- Purpose: keep a small 105 g air pump in its cradle, quietly, inside a table unit.
- Datum: midway between two bosses, level with their tops.
- The bosses stand 45 mm apart, one on each side of the pump. They are slender, 5.8 mm across, with pilots for 2.9 mm screws with 5.5 mm heads, and must not be pushed apart.
- The pump wears a silicone sleeve, 40 Shore A, 33.9 mm across and 30 mm long. Its axis runs 7.5 mm above the datum, square to the line of the bosses.
- Below, the sleeve rests in a cradle of 33 mm diameter about the same axis.
- The sleeve should be squeezed by 0.5 to 1 mm in height, cradle included.
- Room: 28 mm to each side of the pump's axis, and 34 mm upward.
- Indoor use, with steady vibration from the pump.
- We need 20,000 a year.

Squeezing a rubber sleeve from all round would push the legs outward, and the bosses with them. So this bridge presses with its crown only.

Its inside is an arch of 34.4 mm, wider than the sleeve, with its centre 0.5 mm below the pump's axis. The legs clear the sleeve by about 0.25 mm a side, while the crown bites 0.25 mm into it. The cradle takes another 0.45 mm, so the squeeze is 0.7 mm in all. The clamping force remains to be measured.

The wall is 2 mm throughout, in injection-moulded ABS. The saddle is 12 mm wide and 53 mm long over its feet, which have 3.2 mm holes at 45 mm. The legs lean out by 3 degrees toward the feet, so the part leaves its mould, and the screw heads still clear them by about 0.3 mm. The parting line lies under the feet, and no slide is needed.

CAD program (build123d, mm):

```python
"""Pump saddle. Its crown squeezes the pump's sleeve into the cradle. Its legs clear the sleeve, so that they don't spread the bosses."""

import math
from build123d import *

DRAFT = 1
SCREW_HOLE = 3.2
AIR_Z = 20
PAD_Z = 12.5
SLEEVE_D = 33.9
SADDLE_W = 12
SADDLE_T = 2
SADDLE_SPAN = 45
SADDLE_D = 34.4
SADDLE_DROP = 0.5


def saddle_profile(grow):
    """The section of the room under the saddle, grown by its wall."""
    r, high = SADDLE_D / 2 + grow, AIR_Z - SADDLE_DROP - PAD_Z
    foot = r + high * math.tan(math.radians(3 * DRAFT))
    with BuildSketch(Plane.YZ) as profile:
        with BuildLine():
            Polyline((r, high), (foot, 0), (-foot, 0), (-r, high))
            ThreePointArc((-r, high), (0, high + r), (r, high))
        make_face()
    return profile.sketch


with BuildPart() as part:
    extrude(saddle_profile(SADDLE_T), SADDLE_W, both=True)
    Box(2 * SADDLE_W, 2 * SADDLE_SPAN, SADDLE_T, align=(Align.CENTER, Align.CENTER, Align.MIN))
    extrude(saddle_profile(0), SADDLE_W, both=True, mode=Mode.SUBTRACT)
    with BuildSketch():
        RectangleRounded(SADDLE_W, SADDLE_SPAN + 8, 3)
    extrude(amount=SLEEVE_D, taper=DRAFT, mode=Mode.INTERSECT)
    with GridLocations(0, SADDLE_SPAN, 1, 2):
        Hole(SCREW_HOLE / 2)

result = part.part
```
